On top of a bomb disposal robot's mast, this housing turns with the pan flange and holds the gearmotor that tilts the camera. Measured from the centre of the 44 mm flange's top, four M3 screws come up from below at x = ±14, y = ±11.5 and reach 5 mm in, wires arrive at x = -8.5 and leave for the camera toward -x, each time through a rubber bush for an 8 mm hole, and the tilt shaft points to -y, 60 mm up. The gearmotor is 32 mm wide, 36 high and 26 deep, its motor hangs to 46 mm below the shaft, and it has a 14 mm pilot and two M3 threads at x = ±11, 46 mm up; it turns with 3 N m, the camera swings past at y = -20, it rains, the motor must stay accessible, and 60 are needed a year.

I mill a five-sided box from 6061-T6 plate and leave its +y side open, so that the gearmotor goes in there and a flat cover closes it. The outside is 44 x 35.2 x 88 mm. A 1 mm rubber gasket, squeezed to 0.8, brings the cover to y = 18. Only two screws hold the cover, 80.5 mm apart, and the gasket's 3 mm strips between them, 426 mm2 at about 0.7 MPa, push back with 300 N. A cover of 2 mm aluminium would bow by 1 mm there and let the rain in. I ask the cover's designer for 6 mm, which bows by 0.04 mm, and for M3 x 12 screws, which reach 5.2 mm into my threads.

The wall on the shaft's side is 6 mm, thick enough to seat the pilot and sink the two M3 heads. It ends at y = -18, 2 mm clear of the camera. Without seals, rain would creep in round the pilot, the shaft and the two screws, or between floor and flange to the wire hole, or through the side hole's bush, whose 4 mm bore a 2.8 mm cable and one thin wire don't fill. So I have the gearmotor's face, the screws' heads and the floor bedded in silicone sealant, and that bush filled with it round the wires. A greased O-ring 8 x 2.5 goes on the 8 mm shaft, where the camera squeezes it to 2 mm against the pilot's end. The other side walls carry little and are 3 mm.

The floor is 10 mm, so the flange's screws get 6 mm of blind thread and water has no way in beside them. The top is 7 mm. Each holds one M3 cover screw in its edge.

The room inside is 38 mm wide and 71 high, with 5.5 mm corners for the cutter. Two 8 mm holes, one in the floor and one in the side, pass the wires.

The model, in build123d:

```python
"""Tilt housing. Its heights count from a plane 86 mm under the flange's top."""

from build123d import *

X, Y, Z = Vector(1, 0, 0), Vector(0, 1, 0), Vector(0, 0, 1)
STANDING = (Align.CENTER, Align.CENTER, Align.MIN)
CUT = Mode.SUBTRACT


def frame(at, axis=Z, across=None):
    """A place whose z points along axis."""
    across = across or (Y if abs(Vector(axis).X) > 0.9 else X)
    return Plane(origin=at, x_dir=across, z_dir=axis).location


def grid(xs, ys, zs):
    return [Vector(x, y, z) for x in xs for y in ys for z in zs]


def both(half, middle=0):
    return (middle - half, middle + half)


def shifted(points, by):
    return [Vector(p) + by for p in points]


PITCH = {3: 0.5, 4: 0.7, 5: 0.8, 6: 1, 8: 1.25, 10: 1.5, 12: 1.75}
CLEAR = {3: 3.4, 4: 4.5, 5: 5.5, 6: 6.6, 8: 9, 10: 11, 12: 13}
SUNK_HEAD = 2.24  # head over thread, ISO 10642
LEAD_IN = 0.5
SKIN_T = 1
SQUEEZED = 0.8
PAN_FLANGE_Z = (81, 86)
PAN_FLANGE_SCREWS = grid(both(14), both(11.5), [0])
PAN_WIRE_WAY = Vector(-8.5, 0, 0)
TILT_BOX, TILT_Z = (44, 36, 174), 146
TILT_BUSH = Vector(-TILT_BOX[0] / 2, 0, 108)
TILT_MOTOR_SCREWS = grid(both(11), [-TILT_BOX[1] / 2], [TILT_Z - 14])
TILT_COVER_SCREWS = grid([0], [TILT_BOX[1] / 2], (90, 170.5))
TILT_RIM = TILT_BOX[1] / 2 - SQUEEZED * SKIN_T


def block(x0, x1, y0, y1, z0, z1, radius=0, along=Axis.Z, mode=Mode.ADD):
    """A box between limits, with the edges along one axis rounded."""
    with BuildPart(mode=Mode.PRIVATE) as box:
        with Locations(((x0 + x1) / 2, (y0 + y1) / 2, (z0 + z1) / 2)):
            Box(abs(x1 - x0), abs(y1 - y0), abs(z1 - z0))
        if radius:
            fillet(box.edges().filter_by(along), radius)
    add(box.part, mode=mode)


def boss(points, way, d, length, mode=Mode.ADD):
    with Locations(*[frame(p, way) for p in points]):
        Cylinder(d / 2, length, align=STANDING, mode=mode)


def drill(points, way, d, depth):
    boss(points, way, d, depth, CUT)


def countersink(points, way, d, hole):
    with Locations(*[frame(p, way) for p in points]):
        Cone(d / 2, hole / 2, (d - hole) / 2, align=STANDING, mode=CUT)


def seat(points, way, d, depth):
    """A fitting bore with its lead-in."""
    drill(points, way, d, depth)
    countersink(points, way, d + 2 * LEAD_IN, d)


def tap(points, way, m, depth):
    """A blind thread, with the tap drill's run-out under it."""
    drill(points, way, m - PITCH[m], depth + 2 * PITCH[m])
    drill(points, way, m, depth)


def sunk_holes(points, way, m, depth):
    drill(points, way, CLEAR[m], depth)
    countersink(points, way, SUNK_HEAD * m, CLEAR[m])


def tilt_walls(y0, y1):
    (length, width, top), foot = TILT_BOX, PAN_FLANGE_Z[1]
    block(*both(length / 2), y0, y1, foot, top, 3, Axis.Y)
    block(*both(length / 2 - 3), 6 - width / 2, y1, foot + 10, top - 7, 5.5, Axis.Y, CUT)


width, foot = TILT_BOX[1], PAN_FLANGE_Z[1]
with BuildPart() as housing:
    tilt_walls(-width / 2, TILT_RIM)
    seat([(0, -width / 2, TILT_Z)], Y, 14, 6)
    sunk_holes(TILT_MOTOR_SCREWS, Y, 3, 6)  # the heads and the gearmotor's face are bedded in sealant
    tap(TILT_COVER_SCREWS, -Y, 3, 7.5)  # for M3 x 12 through a 6 mm cover
    tap(shifted(PAN_FLANGE_SCREWS, Z * foot), Z, 3, 6)
    drill([PAN_WIRE_WAY + Z * foot], Z, 8, 10)
    drill([TILT_BUSH], X, 8, 3)

result = housing.part
```
